A levelling link swings on a pin that stands out from a casting on one side only. Design the pin.

The casting, aluminium in three places of four, has a spot face with a 35 H7 bore 26 mm deep below it, and an M12 thread at the bottom. Outside sits a double-row bearing, 35 mm bore and 27 wide, whose inner face must be 9 mm from the spot face. An end washer and one long M12 screw through everything clamp the inner ring. The link pulls or pushes with up to 5 kN at the bearing's middle, and reverses as the arm moves. The pin must come out for a bearing change. Four per robot make 1,200 a year.

Three steps on one axis answer the three neighbours. The shank is 34.98 mm, so it pushes into the bore by hand and comes out again; at 25 mm long it can't touch bottom before the collar seats. The collar, 46 mm across and 9 long, rests on the spot face and sets the bearing's place. The journal is 35 mm and 26.5 long, half a millimetre short of the ring, so the washer clamps the ring and not the pin.

A 13.5 mm bore lets the M12 screw through. At the spot face, 5 kN × 22.5 mm gives 27 MPa, so the bearing sets the diameter and not strength.

It is turned from 42CrMo4, which stands repeated fitting better than mild steel, and ground on shank and journal. Blackening keeps rust off without changing the fits.

The part in CadQuery (millimetres):

```python
"""Rod pin."""

import cadquery as cq

CLEAR = {3: 3.4, 4: 4.5, 5: 5.5, 6: 6.6, 8: 9, 10: 11, 12: 13.5, 16: 17.5, 20: 22}
SPOT = 2  # depth of a spot face in a casting
SLIP = 0.02  # off a shaft that is pushed into its seat

# A link end: sealed double-row bearing on a pin. z runs out from the cast face that carries the pin
bore = 35
width = 27
gap = 4  # to the cast face
depth = 26  # of the pin's seat

EYE_LIP = 3
floor = gap + EYE_LIP

start = 1 - depth - SPOT
edge = 0.5

result = (
    cq.Workplane("XY", origin=(0, 0, start))
    .circle((bore - SLIP) / 2)
    .extrude(depth - 1)
    .faces(">Z")
    .workplane()
    .circle((bore + 11) / 2)
    .extrude(SPOT + floor)
    .faces(">Z")
    .workplane()
    .circle(bore / 2)
    .extrude(width - 0.5)
    .faces(">Z")
    .workplane()
    .hole(CLEAR[12])
    # both rims of the shoulder
    .edges(cq.selectors.RadiusNthSelector(-1))
    .chamfer(edge)
    # both ends of the pin, outside and inside
    .faces("<Z or >Z")
    .edges()
    .chamfer(edge)
)
```
